Lights on the corners of a delivery robot show which way it will turn. This part closes the channel over one strip of LEDs and should glow evenly.

Datum: floor under the robot's middle; x right, y rear, z up, in mm.

- The channel is sunk 9 deep into a cover whose front face is y = -244, with a corner of R84 about (-123, -160).
- It spans z = 154 to 178. It starts at x = -80 at the bottom and x = -93 at the top, and runs round the corner to y = -180.
- Its flanks open outward by 0.6 degrees.
- The LED strip, 10 high and 1.6 thick, lies on the channel's floor at z = 166.
- The outside must be flush; trolleys knock it and cloths wipe it.
- The same part, turned half round, serves the corner diagonally opposite.
- Two a robot, 4,000 a year.

Even light needs distance and a milky wall. The bar is therefore a hollow channel in opal polycarbonate, which also takes knocks. Its lit wall is 2 mm thick and stands 5.4 mm off the LEDs: 9 less 1.6 less 2.

The upper and lower flanks fill the channel's depth, which gives broad faces for adhesive. They are about 3 mm thick across the front, and thin to 1.75 mm at the bar's end round the corner, because the outside narrows toward the back while the hollow widens. The bar is 0.15 mm smaller than the channel on each side, and its flanks follow the same 0.6 degree taper, so it slides in from the front.

It is injection moulded with a straight pull to the front. That works because the bar stops 20 mm short of the corner's centre, where the lit face still leans 14 degrees to the pull. The hollow opens toward the back, so a plain core forms it without slides.

The part in FreeCAD (millimetres):

```python
"""Left light bar."""

import math
import FreeCAD as App
import Part
from FreeCAD import Vector

WALL = 3
EDGE_DRAFT = 0.6
CORNER_X, CORNER_Y = 123, 160  # centres of the four corners in plan
SKIRT_R = 84
SKIRT_Y = CORNER_Y + SKIRT_R
SKIRT_X, SKIRT_SEAM_Y = 210, -31  # the skirt is widest where its halves meet
LIGHT_Z, LIGHT_H, LIGHT_X, LIGHT_END_Y, LIGHT_DEPTH, LIGHT_WALL = 154, 24, 80, 180, 9, 2
V_SLOPE = 0.54


def outline(y, low, high, inner, inset=0):
    """A closed upright outline at y, with all its sides moved in by the inset."""
    low, high, outer = low + inset, high - inset, 230 - inset
    inner += inset * math.hypot(1, V_SLOPE)
    points = [
        (inner + V_SLOPE * (low - LIGHT_Z), low),
        (outer, low),
        (outer, high),
        (inner + V_SLOPE * (high - LIGHT_Z), high),
    ]
    return Part.makePolygon([Vector(side * x, y, z) for x, z in points + points[:1]])


def pad(y, low, high, inner, length, taper):
    """The outline raised along +y; a taper narrows it as it rises."""
    inset = length * math.tan(math.radians(taper))
    start = outline(y, low, high, inner)
    finish = outline(y + length, low, high, inner, inset)
    return Part.makeLoft([start, finish], True, True)


def skirt_body(inset, end):
    """The smooth skirt from its seam to one end; its sides lean in for draft."""
    reach_x, reach_y = SKIRT_X - CORNER_X, CORNER_Y - end * SKIRT_SEAM_Y
    lean = math.acos(SKIRT_R / math.hypot(reach_x, reach_y)) - math.atan2(reach_y, reach_x)
    corner_x = SKIRT_X - inset / math.cos(lean) - math.tan(lean) * (SKIRT_Y - inset - end * SKIRT_SEAM_Y)
    open_x = SKIRT_X - inset / math.cos(lean) + 10 * math.tan(lean)
    open_y, corner_y = SKIRT_SEAM_Y - 10 * end, end * (SKIRT_Y - inset)
    points = [(open_x, open_y), (corner_x, corner_y), (-corner_x, corner_y), (-open_x, open_y)]
    wire = Part.makePolygon([Vector(x, y, -10) for x, y in points + points[:1]])
    body = Part.Face(wire).extrude(Vector(0, 0, 280))
    corners = [
        e for e in body.Edges
        if e.BoundBox.ZLength > 270 and abs(e.CenterOfMass.y - corner_y) < 0.01
    ]
    return body.makeFillet(SKIRT_R - inset, corners)


def light_band(grow):
    """The way of the light bar through the corner, wider toward the outside."""
    low, high, inner = LIGHT_Z - grow, LIGHT_Z + LIGHT_H + grow, LIGHT_X - 1.2 * grow
    return pad(-(SKIRT_Y + 6), low, high, inner, SKIRT_Y + 6 - LIGHT_END_Y + grow, EDGE_DRAFT)


side = -1

low, high, inner = LIGHT_Z + WALL + 0.3, LIGHT_Z + LIGHT_H - WALL - 0.3, LIGHT_X + 3.2
hollow = pad(-SKIRT_Y, low, high, inner, SKIRT_Y - LIGHT_END_Y + 5, -EDGE_DRAFT)

bar = light_band(-0.15).common(skirt_body(0, -1))
bar = bar.cut(skirt_body(LIGHT_DEPTH, -1))
bar = bar.cut(hollow.common(skirt_body(LIGHT_WALL, -1)))

result = bar.removeSplitter()
Part.show(result)
```
